This link joins the shoulder and elbow of a robot that carries 150 kg.

Datum: shoulder axis at its reducer's output face; x outboard, y forward, z toward the elbow.
- Shoulder reducer: 284 mm spigot, eighteen M16 threads on a 220 mm circle.
- Elbow axis at z 1,280, output face at x 116: 240 mm spigot, fifteen M16 on 186 mm.
- A balancer's rod eye, 46 mm wide, pulls at x 66, y −202, z −32 with up to 36.4 kN, at a 201 mm lever.
- Shoulder drive: 15 kNm peak.
- Buffers meet the link 22 mm either side of its centre plane, at z 262 (x −32) and z 1,068 (x 77).
- At z 290 the balancer comes close: stay within y −118.
- A 44 mm cable bundle runs from hub to hub, protected.
- Calibration gauges enter an 8 H7 hole at each joint: x −58, y 0, z 226 from inboard, and x 118, y −165, z 1,280 from the rear.
- An earth lead takes an M6 thread in the shoulder hub; extra equipment takes three M10 threads on the inboard face.
- 300 a year.

Drive and balancer together bend the link with 15 + 7.3 ≈ 22 kNm, and the cables need a protected way through. A hollow box does both. In ductile iron with 9 mm walls, the closed shaft is about 213 × 264 mm at z 300, and the stress there is about 40 MPa.

Sand casting with a core makes the box, both hubs, the balancer fork and the stop lugs in one piece, with no permanent die. Both reducer faces are milled, with recesses for the spigots.

Each hub has a 25 mm floor under its M16 screws, in a bowl open to the outboard side so that a wrench reaches them. The balancer's eye runs in a 56 mm slot, with its shaft held on both sides, so 36 kN does not hang on a cantilever.

Above the shoulder the rear face draws in to y −108, which clears the balancer. Inner ribs back the two lugs where the buffers strike.

The part in build123d (millimetres):

```python
"""Lower arm. x counts from the robot's upright axis (axis 1), so the brief's datum lies at x 128; y and z are the brief's. Axis 2 is the shoulder, axis 3 the elbow."""

import math
from bisect import bisect
from functools import cache
from itertools import accumulate
from typing import NamedTuple
from build123d import *

SHOULDER = (320, 780)  # axis 2: forward of axis 1, above the mounting face
LOWER_ARM = 1280
ELBOW = (0, LOWER_ARM)
STOCK = 3  # on cast faces that are machined
PITCH = {3: 0.5, 4: 0.7, 5: 0.8, 6: 1, 8: 1.25, 10: 1.5, 12: 1.75, 16: 2, 20: 2.5, 24: 3, 27: 2}
FINE = 1.5  # pitch of oil plugs and cylinder rods


def polar(radius, angle, centre=(0, 0)):
    return centre[0] + radius * math.cos(math.radians(angle)), centre[1] + radius * math.sin(math.radians(angle))


def circle(d, count, start=0, centre=(0, 0)):
    """Places on a bolt circle."""
    return [polar(d / 2, start + 360 * k / count, centre) for k in range(count)]


def corners(u, v, centre=(0, 0)):
    return [(centre[0] + a * u, centre[1] + b * v) for a, b in ((1, 1), (-1, 1), (-1, -1), (1, -1))]


def oblong(u0, u1, v0, v1, r):
    """The four corner circles of a rounded rectangle."""
    return [(u1 - r, v1 - r, r), (u0 + r, v1 - r, r), (u0 + r, v0 + r, r), (u1 - r, v0 + r, r)]


def inset(outline, by, shift=(0, 0)):
    return [(u + shift[0], v + shift[1], r - by) for u, v, r in outline]


class Reducer(NamedTuple):
    name: str
    ratio: float
    flange: float
    flange_at: tuple  # its two faces, behind the output face
    body: float
    carrier: float
    length: float
    case_bolts: tuple  # circle, count, thread
    output_bolts: tuple
    sun: float
    cranks: float  # circle of the three eccentric shafts
    kg: float


REDUCERS = {
    1: Reducer("hollow cycloidal reducer 320C, 35.6:1, 3140 Nm", 35.6, 440, (80, 108), 376, 320, 125, (408, 16, 16), (270, 24, 12), 138, 226, 92),
    2: Reducer("cycloidal reducer 600N, 236:1, 6000 Nm", 236, 395, (21, 68), 336, 284, 150, (366, 24, 12), (220, 18, 16), 26, 150, 84),
    3: Reducer("cycloidal reducer 500N, 236:1, 4900 Nm", 236, 340, (22, 69), 286, 240, 104, (316, 30, 12), (186, 15, 16), 24, 126, 56),
    5: Reducer("cycloidal reducer 125N, 121:1, 1225 Nm", 121, 221, (48, 62), 186, 150, 70, (204, 16, 8), (90, 6, 12), 24, 68, 13.9),
    6: Reducer("cycloidal reducer 60N, 121:1, 600 Nm", 121, 184, (46, 63), 148, 116, 70, (167, 12, 8), (76, 12, 8), 20, 62, 8.9),
}


class Damper(NamedTuple):
    """A buffer beyond an end of an axis's range, which a lug on the neighbouring link meets."""
    size: tuple  # along the axis, radially, thick
    x: float
    radius: float
    lug: float  # half the lug's width
    screw: int
    sole: float

    @property
    def offset(self):
        return self.lug + self.size[2]

    @property
    def screws(self):
        return [(0, s * round(0.28 * self.size[1])) for s in (-1, 1)]


DAMPERS = {2: Damper((56, 64, 36), 96, 262, 22, 6, 5), 3: Damper((30, 70, 25), 205, 212, 22, 6, 5), 5: Damper((20, 36, 14), 92, 95, 60, 4, 4)}
OUTPUT_2 = 128
BALANCER_X, PIVOT = 194, (-370, 670)
CRANK = 205  # axis 2 to the rod eye
CRANK_ANGLE = math.degrees(math.atan2(PIVOT[1] - SHOULDER[1], PIVOT[0] - SHOULDER[0]))
EYE_AT = polar(CRANK, CRANK_ANGLE)
EYE_SLOT = 56
ARM_WAIST = -108  # its rear face passes the balancer's front rim when the arm leans back onto its damper
ARM_ROWS = [(-172, 168, 320, -172, 172, 5, 0), (70, 166, 344, -174, 174, 5, 0), (300, 165, 378, ARM_WAIST, 156, 4.5, 0), (620, 183, 402, -118, 140, 4.5, 0),
            (900, 202, 424, -116, 134, 4.5, 0), (1020, 222, 424, -126, 138, 4.5, 0), (1130, 250, 396, -148, 152, 4.5, 0), (1240, 252, 368, -168, 168, 5, 0),
            (1450, 252, 350, -170, 170, 5, 0)]
ARM_WALL, HUB_FLOOR = 9, 25
LUG_RIBS = [(160, 215, 230), (160, 215, 305), (200, 262, 1025), (200, 284, 1085)]  # foot, crest, height
ARM_BOSSES = [(157, 500), (162, 600), (172, 750)]  # for extra equipment: face, height
OUTPUT_3 = 244
CLAMP_BORES = {"Trunk clamp": 44, "Hose clamp": 26, "Branch clamp": 20}
CLAMP_WIDE = 22
CENTRE = ((0, 0),)
CUT = Mode.SUBTRACT


def point(axis, level, at=(0, 0)):
    place = list(at)
    place.insert("XYZ".index(axis), level)
    return Vector(*place)


def plane(axis, level):
    return {"X": Plane.YZ.offset(level), "Y": Plane.XZ.offset(-level), "Z": Plane.XY.offset(level)}[axis]


def facing(way, level, at=(0, 0), turn=0):
    """A place whose z points along way, such as "-Y"."""
    axis, sign = way[1], int(way[0] + "1")
    return Plane(point(axis, level, at), point(axis, 0, polar(1, turn)), point(axis, sign)).location


def hull(outline):
    """The face inside a taut band round the circles (u, v, radius)."""
    if len(outline) == 1:
        return Face(Wire.make_circle(outline[0][2], Plane(outline[0][:2])))
    mu, mv = (sum(c[k] for c in outline) / len(outline) for k in (0, 1))
    ring = sorted(outline, key=lambda c: math.atan2(c[1] - mv, c[0] - mu))
    pairs = list(zip(ring, ring[1:] + ring[:1]))
    normals = [math.degrees(math.atan2(b[1] - a[1], b[0] - a[0]) - math.acos((a[2] - b[2]) / math.dist(a[:2], b[:2]))) for a, b in pairs]
    edges = []
    for (a, b), before, after in zip(pairs, normals[-1:] + normals, normals):
        middle = before + (after - before) % 360 / 2
        edges.append(Edge.make_three_point_arc(*(polar(a[2], t, a) for t in (before, middle, after))))
        edges.append(Edge.make_line(polar(a[2], after, a), polar(b[2], after, b)))
    return Face(Wire(edges))


def polygon(points):
    """The face inside the points; a third number rounds that corner."""
    spots, turns = [Vector(*p[:2]) for p in points], []
    for p, before, here, after in zip(points, spots[-1:] + spots, spots, spots[1:] + spots):
        if len(p) == 2:
            turns.append([here])
            continue
        u, v = (before - here).normalized(), (after - here).normalized()
        half = math.radians(u.get_angle(v)) / 2
        back = p[2] / math.tan(half)
        turns.append([here + u * back, here + (u + v).normalized() * (p[2] / math.sin(half) - p[2]), here + v * back])
    arcs = [Edge.make_three_point_arc(*t) for t in turns if len(t) == 3]
    return Face(Wire([*(Edge.make_line(a[-1], b[0]) for a, b in zip(turns, turns[1:] + turns)), *arcs]))


def prism(axis, outline, a, b, edge=0, mode=Mode.ADD):
    """Extrudes a face, or the hull of circles, from level a to b; edge rounds both rims."""
    face = hull(outline) if isinstance(outline, list) else outline
    solid = Solid.extrude(plane(axis, a) * face, point(axis, b - a))
    if edge:
        rims = solid.edges().group_by(getattr(Axis, axis))
        solid = solid.fillet(edge, rims[0] + rims[-1])
    return add(solid, mode=mode)


def spun(axis, profile):
    """The solid of a profile of (diameter, level) or (diameter, level, corner radius)."""
    half = polygon([(p[0] / 2, *p[1:]) for p in profile])
    across = point(axis, 0, (1, 0))
    return Solid.revolve(Plane((0, 0, 0), across, across.cross(point(axis, 1))) * half, 360, getattr(Axis, axis))


def turned(axis, profile, at=CENTRE, mode=Mode.ADD):
    solid = spun(axis, profile)
    return add([Pos(point(axis, 0, p)) * solid for p in at], mode=mode)


def rod(axis, d, a, b, at=CENTRE, bore=0, mode=Mode.ADD):
    return turned(axis, [(bore, a), (d, a), (d, b), (bore, b)], at, mode)


class Seat(NamedTuple):
    """A milled round face or recess. With fit it is a bore H7 with a lead-in chamfer."""
    name: str
    axis: str
    d: float
    top: float
    floor: float
    at: tuple = CENTRE
    fit: bool = False


class Flat(NamedTuple):
    """A milled face or pocket inside the hull of circles."""
    name: str
    axis: str
    outline: list
    top: float
    floor: float


class Holes(NamedTuple):
    """Drilled, reamed or tapped holes, full size from top to floor."""
    name: str
    axis: str
    d: float
    top: float
    floor: float
    at: tuple = CENTRE
    kind: str = "drill"
    fine: bool = False

    @property
    def pitch(self):
        return FINE if self.fine else PITCH.get(self.d, 0)

    @property
    def drill(self):
        return {"ream": round(self.d - 0.2, 1), "tap": self.d - self.pitch}.get(self.kind, self.d)

    @property
    def drilled(self):
        """Depth to the drill's shoulder."""
        return abs(self.top - self.floor) + (2 * self.pitch if self.kind == "tap" else 0)


class Jigged(NamedTuple):
    """Tapped or reamed holes down the z of a place, drilled in a jig."""
    name: str
    place: Location
    d: float
    depth: float
    at: tuple = CENTRE
    fine: bool = False
    kind: str = "tap"

    @property
    def holes(self):
        return Holes(self.name, "Z", self.d, 0, -self.depth, self.at, self.kind, self.fine)


LEAD_IN, DRILL_POINT = 0.8, 0.3  # chamfer of a fitting bore; a 118 degree point's length in diameters


def swept(cut):
    """The solids that a machined feature takes away."""
    if isinstance(cut, Jigged):
        return [cut.place * solid for solid in swept(cut.holes)]
    down = math.copysign(1, cut.floor - cut.top)
    if isinstance(cut, Flat):
        return [Solid.extrude(plane(cut.axis, cut.top) * hull(cut.outline), point(cut.axis, cut.floor - cut.top))]
    if isinstance(cut, Seat):
        mouth = [(cut.d + 2 * LEAD_IN, cut.top), (cut.d, cut.top + down * LEAD_IN)] if cut.fit else [(cut.d, cut.top)]
        profile = [*mouth, (cut.d, cut.floor), (0, cut.floor)]
    else:
        end = cut.top + down * cut.drilled
        pilot = [(cut.drill, cut.floor), (cut.drill, end)] if cut.kind == "tap" else []
        profile = [(cut.d, cut.top), (cut.d, cut.floor), *pilot, (0, end + down * DRILL_POINT * cut.drill)]
    solid = spun(cut.axis, [(0, cut.top), *profile])
    return [Pos(point(cut.axis, 0, p)) * solid for p in cut.at]


def machine(cuts):
    """Takes the machined features off the part in hand."""
    if cuts:
        add([solid for cut in cuts for solid in swept(cut)], mode=CUT)


def centred(size, r, at=(0, 0)):
    return oblong(at[0] - size[0] / 2, at[0] + size[0] / 2, at[1] - size[1] / 2, at[1] + size[1] / 2, r)


def output_bolts(number, centre=(0, 0)):
    d, count, _ = REDUCERS[number].output_bolts
    return circle(d, 3, 46, centre) + circle(d, 3, 74, centre) if number == 5 else circle(d, count, 0, centre)


def clamping(axis, at, *walls, d=8):
    """Holes by which a casting is screwed to the machine's table, through walls (from, to)"""
    return [Holes("clamping holes", axis, d, *wall, at) for wall in walls]


def datum(axis, place, depth=10):
    """One of the two holes 8 H7 across a joint that its calibration gauge enters only at 0 degrees"""
    return Jigged(f"axis {axis} datum", place, 8, depth, kind="ream")


def clamp_screws(kind):
    return [(0, s * (CLAMP_BORES[kind] / 2 + 12)) for s in (-1, 1)]


def clamp_holes(seats):
    return [Jigged("clamp screws", place, 6, 15, clamp_screws(kind)) for kind, place in seats.values()]


def section(x, y0, y1, z0, z1, n, mid, slope, side):
    """The outline across X at x: y0 to y1 wide at height mid, z0 to z1 high. n: 2 an ellipse, 3 full, 6 nearly square; (above, below) if they differ. Both halves lean in from mid by slope, the draft."""
    y, half, edges = (y0 + y1) / 2, (y1 - y0) / 2, []
    for high, power in zip((z1 - mid, z0 - mid), n if isinstance(n, tuple) else (n, n)):
        if abs(high) < 1e-6:
            edges.append(Edge.make_line((x, y1, mid), (x, y0, mid)))
            continue
        lean = min(slope * abs(high), 0.6 * half)
        turns = [k * math.pi / 400 for k in range(401)]
        rise = [abs(math.sin(t)) ** (2 / power) if 0 < k < 400 else 0 for k, t in enumerate(turns)]
        fine = [Vector(x, y + (half - lean * r) * math.copysign(abs(math.cos(t)) ** (2 / power), math.cos(t)), mid + high * r) for t, r in zip(turns, rise)]
        run = [0, *accumulate((b - a).length for a, b in zip(fine, fine[1:]))]
        spots = [(bisect(run, s := run[-1] * k / 12) - 1, s) for k in range(1, 12)]
        points = [fine[0], *(fine[i] + (fine[i + 1] - fine[i]) * ((s - run[i]) / (run[i + 1] - run[i])) for i, s in spots), fine[-1]]
        ways = [Vector(0, -lean, way * high).normalized() * (run[-1] / 12) for way in (1, -1)]
        edges.append(Edge.make_spline(points, ways, parameters=list(range(13)), scale=False))
    return Wire([edges[side < 0], Edge.make_line((x, y0, mid), (x, y1, mid))] if side else edges)


def rounded(s, depth, how):
    """Rows that close the end s over depth: a "dome", a barrel about "y" or "z" (which narrows at its tip, for draft), or "flat" with an edge of that radius."""
    x, y0, y1, z0, z1, n, mid = s
    y, out = (y0 + y1) / 2, []
    for f in (0.12, 0.2, 0.3, 0.4, 0.5, 0.6, 0.7, 0.8, 0.87, 0.93, 0.97, 0.99, 1):
        fy, fz = {"dome": (f, f), "y": (1, f), "z": (f, 1 - (1 - f) ** 4 * 1.3), "flat": (1, 1)}[how]
        edge = abs(depth) * (1 - f) * (how == "flat")
        out.append((x + depth * (1 - math.sqrt(1 - f * f)), y + (y0 - y) * fy + edge, y + (y1 - y) * fy - edge, mid + (z0 - mid) * fz + edge, mid + (z1 - mid) * fz - edge, n, mid))
    return out


def even(rows):
    """Rows at even steps, on curves that pass through the given ones and never overshoot them: a loft through uneven sections bulges."""
    flat = [(*r[:5], *(r[5] if isinstance(r[5], tuple) else (r[5], r[5])), r[6]) for r in rows]
    steps = [math.hypot(b[0] - a[0], max(abs(v - u) for u, v in zip(a[1:5], b[1:5]))) for a, b in zip(flat, flat[1:])]
    rates = [[(v - u) / h for u, v in zip(a, b)] for a, b, h in zip(flat, flat[1:], steps)]
    slopes = [rates[0], *([2 * p * q / (p + q) if p * q > 0 else 0 for p, q in zip(a, b)] for a, b in zip(rates, rates[1:])), rates[-1]]
    out, count = [], min(max(round(sum(steps) / 15), 20), 40)
    for i in range(count):
        s, k = i * sum(steps) / (count - 1), 0
        while k < len(steps) - 1 and s > steps[k]:
            s, k = s - steps[k], k + 1
        t, h = s / steps[k], steps[k]
        r = [(1 + 2 * t) * (1 - t) ** 2 * a + t * (1 - t) ** 2 * h * p + t * t * (3 - 2 * t) * b + t * t * (t - 1) * h * q for a, b, p, q in zip(flat[k], flat[k + 1], slopes[k], slopes[k + 1])]
        out.append((*r[:5], (r[5], r[6]), r[7]))
    return out


def laid(rows, wall, start, end, past):
    rows = [(*r[:5], r[5] if len(r) > 5 else 2.5, r[6] if len(r) > 6 else (r[3] + r[4]) / 2) for r in rows]
    if wall:
        slope = lambda k, i: (rows[min(k + 1, len(rows) - 1)][i] - rows[max(k - 1, 0)][i]) / (rows[min(k + 1, len(rows) - 1)][0] - rows[max(k - 1, 0)][0])
        rows = [(r[0], *(r[i] + wall * math.hypot(1, slope(k, i)) * (1 if i % 2 else -1) for i in range(1, 5)), *r[5:]) for k, r in enumerate(rows)]
    for way, how in ((1, start), (-1, end)):
        first, rest = (rows[0], rows[1:]) if way > 0 else (rows[-1], rows[-2::-1])
        first = (first[0] + way * (wall if how else -past * bool(wall)), *first[1:])
        rows = ((rounded(first, way * max(how[0] - wall, 1), how[1]) if how else [first]) + rest)[::way]
    return even(rows)


def body(rows, wall=0.0, start=None, end=None, side=0, past=1.0, draft=1.5, at=Plane.XY):
    """A smooth solid along X through rows (x, y0, y1, z0, z1, n, mid); n and mid may be left off; mid = z0 (a flat bottom) is for solid bodies with square or dome ends only.
    start, end: (depth, "dome", "y", "z" or "flat") closes that end inside the first or last x, round or with an edge radius, and the next row lies further in than depth; None cuts it square and leaves it open.
    With wall: the room inside, which runs past an open end. side: 1 or -1 gives only what lies above or below mid; a room then reaches 1 past it, so that a half shell is the one less the other. at: where X, Y and Z lie."""
    rows = [(*r[:6], r[6] - side * bool(wall)) for r in laid(rows, wall, start, end, past)]
    near = [(rows[max(k - 1, 0)], rows[min(k + 1, len(rows) - 1)]) for k in range(len(rows))]
    steep = [min(math.hypot(1, max(abs(b[1] - a[1]), abs(b[2] - a[2])) / (b[0] - a[0])), 4) for a, b in near]
    return Solid.make_loft([at * section(*r, math.tan(math.radians(draft)) * s, side) for r, s in zip(rows, steep)])


DATUM_2 = 226  # above axis 2
UPRIGHT = Plane((0, 0, 0), x_dir=(0, 0, 1), z_dir=(0, 1, 0))
EYE_FACES = (BALANCER_X - EYE_SLOT / 2, BALANCER_X + EYE_SLOT / 2)
EYE_BOSS = 268
ARM_EARTH = facing("+X", OUTPUT_2 + HUB_FLOOR, (-76, 0))
LOWER_ARM_CLAMPS = {"hub": ("Trunk clamp", facing("+X", 292, (0, 30), 90) * Rot(0, 12, 0)), "head": ("Trunk clamp", facing("+X", 372, ELBOW, 90) * Rot(0, -30, 0))}


@cache
def lower_arm_outside():
    with BuildPart() as arm:
        add(body(ARM_ROWS, start=(172, "y"), end=(170, "y"), at=UPRIGHT))
        turned("X", [(0, OUTPUT_2 - 7), (306, OUTPUT_2 - 7), (310, 150), (328, 200), (0, 200)])
        turned("X", [(0, OUTPUT_3 - 7), (330, OUTPUT_3 - 7), (330, 280), (0, 280)], [ELBOW])
        rod("X", 130, 300, 400, [ELBOW])  # for the clamp's post
        prism("X", [(*EYE_AT, 48), (-60, -10, 110)], OUTPUT_2 + 2, EYE_BOSS + STOCK, 6)
        rod("X", 86, EYE_BOSS + STOCK, 400, [EYE_AT], mode=CUT)
        sweep_of_rod = [(*EYE_AT, 63), *((*polar(260, CRANK_ANGLE + a, EYE_AT), 50) for a in (-84, 10, 103))]
        prism("X", sweep_of_rod[:3], *EYE_FACES, mode=CUT)
        prism("X", [sweep_of_rod[0], *sweep_of_rod[2:]], *EYE_FACES, mode=CUT)
        prism("Y", polygon([(200, 205), (70, 210, 6), (70, 300, 14), (200, 420)]), -DAMPERS[2].lug, DAMPERS[2].lug)  # meets the dampers of axis 2
        prism("Y", polygon([(262, 1104), (190, 1104, 4), (190, 1030, 8), (222, 985), (262, 985)]), -DAMPERS[3].lug, DAMPERS[3].lug)  # and those of axis 3
        for face, z in ARM_BOSSES:
            turned("X", [(0, face), (32, face, 5), (44, face + 26), (0, face + 26)], [(0, z)])
        for face, centre in ((OUTPUT_2, (0, 0)), (OUTPUT_3, ELBOW)):
            turned("X", [(0, face - 7), (150, face - 7), (146, face + 6, 3), (0, face + 6)], [centre], CUT)
    return arm.part


@cache
def lower_arm_room():
    """The hollow, the two screw bowls and the cable's ways in and out."""
    with BuildPart() as room:
        add(body([(150, 166, 356, -134, 168, 4.8, 0), (240, 165, 368, -116, 161, 4.6, 0), *ARM_ROWS[2:6], (1130, 263, *ARM_ROWS[6][2:]), (1225, 264, 370, -163, 163, 5, 0)],
                 ARM_WALL, start=(30, "flat"), end=(30, "flat"), at=UPRIGHT))
        for floor, d, flare, centre in ((OUTPUT_2, 262, [(264, 232, 20), (292, 262, 20), (296, 440)], (0, 0)), (OUTPUT_3, 270, [(280, 440)], ELBOW)):
            turned("X", [(0, floor + HUB_FLOOR + STOCK), (d, floor + HUB_FLOOR + STOCK, 6), *flare, (0, 440)], [centre])
        prism("Z", oblong(200, 325, -62, 62, 30), 90, 210)
        prism("X", oblong(-44, 44, 1085, 1230, 40), 300, 440)
        for foot, crest, z in LUG_RIBS:
            prism("Y", [(foot, z, 8), (crest, z, 5)], -160, 160, mode=CUT)  # ribs behind the lugs
        with BuildPart(mode=CUT):
            for (kind, place), foot in zip(LOWER_ARM_CLAMPS.values(), (facing("+X", 150, (0, 20), 90), facing("+X", 265, ELBOW, 90))):
                top = centred((CLAMP_WIDE + 4, CLAMP_BORES[kind] + 42), 8)
                loft([foot * hull(inset(top, -4)), place * hull(top)])
    return room.part


LOWER_ARM_CUTS = [
    *(cut for number, face, centre, d in ((2, OUTPUT_2, (0, 0), 312), (3, OUTPUT_3, ELBOW, 336)) for cut in (
        Seat("hub rim", "X", d, face - 7, face - 4, [centre]),
        Seat("reducer pilot", "X", REDUCERS[number].carrier, face - 4, face, [centre], True),
        Holes("reducer screws", "X", 17.5, face, face + HUB_FLOOR + 4, output_bolts(number, centre)),
        Seat("screw seats", "X", 28, face + HUB_FLOOR + STOCK, face + HUB_FLOOR, output_bolts(number, centre)),
        *clamping("X", corners(35, 50, centre), (face + 6, face + HUB_FLOOR + 4)))),
    Seat("eye boss", "X", 64, EYE_BOSS + STOCK, EYE_BOSS, [EYE_AT]),
    Seat("front shaft seat", "X", 50, EYE_BOSS, EYE_FACES[1] - 2, [EYE_AT], True),
    Seat("spacer face", "X", 48, EYE_FACES[0] + 2, EYE_FACES[0] - 1, [EYE_AT]),
    Seat("front shaft socket", "X", 40, EYE_FACES[0] - 1, EYE_FACES[0] - 10, [EYE_AT], True),
    Holes("front shaft screw", "X", 16, OUTPUT_2 + 2, EYE_FACES[0] - 5, [EYE_AT], "tap"),
    *clamp_holes(LOWER_ARM_CLAMPS),
    Flat("earth seat", "X", [(ARM_EARTH.position.Y, z, 12) for z in (0, 36)], OUTPUT_2 + HUB_FLOOR + STOCK, OUTPUT_2 + HUB_FLOOR), Jigged("earth screw", ARM_EARTH, 6, 13),
    *(Jigged("equipment screw", facing("-X", face, (0, z)), 10, 16) for face, z in ARM_BOSSES),
    datum(2, facing("-X", 70, (0, DATUM_2))), datum(3, facing("-Y", -165, (OUTPUT_3 + 2, LOWER_ARM))),
]
outside = lower_arm_outside()
room = lower_arm_room()
cuts = LOWER_ARM_CUTS

with BuildPart() as casting:
    add(outside)
    add(room, mode=CUT)
    machine(cuts)

result = casting.part
```
